Six power transistors on a round motor drive board must pass their heat to the aluminium cover above them. The gap between is to be filled.

- Transistors: 6 mm (radial) × 5 mm, centred 15.3 mm out from the board's centre along rays at 120, 180 and 240 degrees, and 3.1 mm to either side of them.
- The gap from their tops to the cover is 1.3 mm, and varies with the stack of parts between.
- Contact sockets 3 mm across stand 20.8 mm from the centre on the same three rays, and must stay free.
- The filler must not load the board hard, must insulate, and must come away with the cover when the drive is serviced.
- Volume: 1,500 a year.

A gap that varies needs something soft, so I use silicone gap filler sheet. It insulates, and its adhesive side sticks to the cover, so it lifts off with it.

The sheet is 1.75 mm thick. In the 1.3 mm gap it is squeezed by 0.45 mm, about a quarter. That keeps contact when the gap comes out larger, without pressing hard on the transistors.

One curved strip covers all six, which is quicker to place than six small pads. It runs from a radius of 12 to 18 mm over 170 degrees. The transistors begin at 12.3 mm, and the sockets' inner edges lie at 19.3 mm, so both edges are set by neighbours. The outer 0.3 to 1.2 mm of each transistor stays uncovered, about a tenth of its top.

The strip stops 1.3 mm short of the sockets, because squeezed silicone keeps its volume and spreads: each transistor pushes out up to 6 × 5 × 0.45 = 13.5 mm³ through 22 mm of edge, 1.3 mm high, which is about 0.5 mm all round. That leaves about 0.8 mm after the squeeze. An outer radius of 19 mm would cover all but the transistors' corner tips, but it would leave only 0.3 mm before the squeeze, and the strip could touch the sockets, which must stay free.

The strip's corners are rounded to 1.5 mm, so they do not peel. It is cut on a steel-rule die, a cheap tool that suits soft sheet.

CAD program (CadQuery, mm):

```python
"""Thermal pad. Lies on the six MOSFETs, and is squeezed by a quarter under the cover.
The origin is on the board's centre line, and +X is the ray at 180 degrees; the face at z = 0 sticks to the cover."""

import math
import cadquery as cq

pad_from, pad_to, pad_arc, pad_t, pad_r = 12, 18, 170, 1.75, 1.5  # squeezed, the edge spreads by 0.5; the sockets begin at 19.3


def polar(r, angle):
    return r * math.cos(math.radians(angle)), r * math.sin(math.radians(angle))


def sector(r0, r1, arc):
    """A piece of a ring, its middle on +X."""
    outer, inner = ([polar(r, a) for a in (-arc / 2, 0, arc / 2)] for r in (r1, r0))
    return (
        cq.Workplane("XY")
        .moveTo(*outer[0])
        .threePointArc(outer[1], outer[2])
        .lineTo(*inner[2])
        .threePointArc(inner[1], inner[0])
        .close()
    )


result = sector(pad_from, pad_to, pad_arc).extrude(pad_t).edges("|Z").fillet(pad_r)
```
